- Links a lift nut to the sliding feet of two scissors in a fork, so that both move together by 68 mm.
- Datum: near foot pin; x towards the far one, z up.
- Foot pins: 16 mm, at x 0 and 720.
- Nut's bearing shoe: 28 long, 26 high, centred at (126, 16). It pushes lengthwise and must float up and down.
- A fixed 16 mm pin crosses at z 0, anywhere from x 534 to 602.
- With the lift down, a 16 mm shaft crosses at (627, 19.5), a 16 mm brace at (573, 31), and a roller begins at x 739.
- A housing slot is 35 high above z 0, for x 181 to 353.
- The fork's floor lies at z -15.
- End switches' target: the head of an M6 screw at (150, -3).
- Side room: 9.4 mm, but 8.5 mm at the far pin, between a spacer and a bush's flange; a like flange stands 1 mm into the room at the near pin.
- Load: 12 kN from the shoe with the lift down (9.6 kN where a pallet is picked up), up to 8.8 kN pull at the far pin.
- 800 a year, four per truck.

This is a long flat link that threads past other parts, so I laser-cut it from 8 mm S355. The pin holes and the shoe's window are then milled in one set-up, because their spacing decides whether both scissors rise level.

The far eye has the least steel: 27 mm high less the 16 mm hole leaves 88 mm², 100 MPa on average at 8.8 kN. Its head is square and reaches 16.5 mm past the pin's centre for more steel behind the hole, and stops 2.5 mm short of the roller.

A slot 17 mm high lets the fixed pin pass. The 5 mm strip below it lies nearer the line of pull and takes 5 of the 8.8 kN, about 125 MPa. Above the slot the back is 20 mm over the pins, under the brace. At x 627 it dips to 10 mm, 1.5 mm under the shaft. Through the housing it is 33 mm.

The window is 28.1 x 27 mm: close lengthwise, with 1 mm of float in height. The bar rises to 43 mm there to leave 13.5 mm above it. An M6 thread, drawn as a plain 6 mm hole, takes the screw that is the end switches' target.

CAD program (FreeCAD, mm):

```python
"""Tie bar, drawn flat: y is the brief's z, and the plate's thickness runs along z."""

import math
import FreeCAD as App
import Part
from FreeCAD import Vector

FORK_TOP = 90
STROKE = 110
FORK_T = 5
TRAY_LOW = 11
TRAY_FLOOR = TRAY_LOW + FORK_T
PIVOTS, ARM_L = (50, 770), 190
ARM_T = 8
PIN_D = 16
PIN_UP = 15
GROOVE_R = 3.5
SHOE_PLAY = 0.1
TIE_EYE = 13.5
TIE_BACK = 20
TIE_WAIST = 33
TIE_DEEP = 43
TIE_HEAD, TIE_CORNER = 16.5, 4  # the far eye is pulled, and has a square head that ends just short of the load roller
FOOT_Z = TRAY_FLOOR + PIN_UP
RISE_LOW = FORK_TOP - FORK_T - PIN_UP - FOOT_Z
RISE = RISE_LOW + STROKE
SPAN_LOW, SPAN = (math.sqrt(ARM_L**2 - rise**2) for rise in (RISE_LOW, RISE))
TRAVEL, STAGE_PITCH = SPAN_LOW - SPAN, PIVOTS[1] - PIVOTS[0]
SCREW_Z = 47
BLOCK_Y = 269
BLOCK_L = 50
GIMBAL = (28, 26)
GIMBAL_FLOAT = 1
TARGET = (318, 28)
TRUNNION_Y = BLOCK_Y + BLOCK_L / 2


def outline(corners):
    """The edges of an open path through corners (x, y) or (x, y, radius)."""
    points = [Vector(c[0], c[1], 0) for c in corners]
    edges, start = [], points[0]
    for k in range(1, len(points) - 1):
        here = points[k]
        if len(corners[k]) == 2:
            edges.append(Part.LineSegment(start, here).toShape())
            start = here
            continue
        radius = corners[k][2]
        back, ahead = (points[k - 1] - here).normalize(), (points[k + 1] - here).normalize()
        half = back.getAngle(ahead) / 2
        leg = radius / math.tan(half)
        middle = here + (back + ahead).normalize() * (radius / math.sin(half) - radius)
        end = here + ahead * leg
        edges.append(Part.LineSegment(start, here + back * leg).toShape())
        edges.append(Part.Arc(here + back * leg, middle, end).toShape())
        start = end
    edges.append(Part.LineSegment(start, points[-1]).toShape())
    return edges


def plate(edges):
    return Part.Face(Part.Wire(edges)).extrude(Vector(0, 0, ARM_T))


def slot(x, length, width):
    """A slot along x, with length between the centres of its ends."""
    left, right, r = x - length / 2, x + length / 2, width / 2
    return plate([
        Part.LineSegment(Vector(left, -r, 0), Vector(right, -r, 0)).toShape(),
        Part.Arc(Vector(right, -r, 0), Vector(right + r, 0, 0), Vector(right, r, 0)).toShape(),
        Part.LineSegment(Vector(right, r, 0), Vector(left, r, 0)).toShape(),
        Part.Arc(Vector(left, r, 0), Vector(left - r, 0, 0), Vector(left, -r, 0)).toShape(),
    ])


def drilled(shape, x, y, diameter):
    return shape.cut(Part.makeCylinder(diameter / 2, ARM_T, Vector(x, y, 0)))


def bored(shape, x, y, diameter, lead=0.5):
    """A bore that something is fitted into, with a lead-in chamfer."""
    shape = drilled(shape, x, y, diameter)
    return shape.cut(Part.makeCone(diameter / 2, diameter / 2 + lead, lead, Vector(x, y, ARM_T - lead)))


def on_carriage(y, z):
    return y - PIVOTS[0] - SPAN, z - FOOT_Z


GROOVE_AT = (SPAN + SPAN_LOW) / 2
STAGES = (0, STAGE_PITCH)
WINDOW_AT, TARGET_AT = on_carriage(TRUNNION_Y, SCREW_Z), on_carriage(*TARGET)
GIMBAL_WINDOW = (GIMBAL[0] + SHOE_PLAY, GIMBAL[1] + GIMBAL_FLOAT)


def make_tie_bar():
    slot_at, centre, neck = STAGE_PITCH - GROOVE_AT, STAGE_PITCH - SPAN_LOW / 2, RISE_LOW / 2 - PIN_D / 2 - 1.5
    end, window = STAGE_PITCH + TIE_HEAD, WINDOW_AT[0]
    edges = outline([
        (0, -TIE_EYE), (end, -TIE_EYE, TIE_CORNER), (end, TIE_EYE, TIE_CORNER),
        (STAGE_PITCH - 25, TIE_EYE), (STAGE_PITCH - 50, neck), (centre - 6, neck, 10), (centre - 16, TIE_BACK, 10),
        (slot_at - 70, TIE_BACK), (slot_at - 200, TIE_WAIST), (window + 48, TIE_WAIST, 20),
        (window + 26, TIE_DEEP, 20), (window - 26, TIE_DEEP, 20), (20, TIE_EYE, 10), (0, TIE_EYE),
    ])
    edges.append(Part.Arc(Vector(0, TIE_EYE, 0), Vector(-TIE_EYE, 0, 0), Vector(0, -TIE_EYE, 0)).toShape())
    bar = plate(edges)

    bar = bar.cut(slot(slot_at, TRAVEL + 3, PIN_D + 1))

    width, height = GIMBAL_WINDOW
    opening = Part.makeBox(width, height, ARM_T, Vector(WINDOW_AT[0] - width / 2, WINDOW_AT[1] - height / 2, 0))
    opening = opening.makeFillet(GROOVE_R, [e for e in opening.Edges if abs(e.CenterOfMass.z - ARM_T / 2) < 1e-6])
    bar = bar.cut(opening)

    for u in STAGES:
        bar = bored(bar, u, 0, PIN_D)
    return drilled(bar, *TARGET_AT, 6)


result = make_tie_bar()
Part.show(result)
```
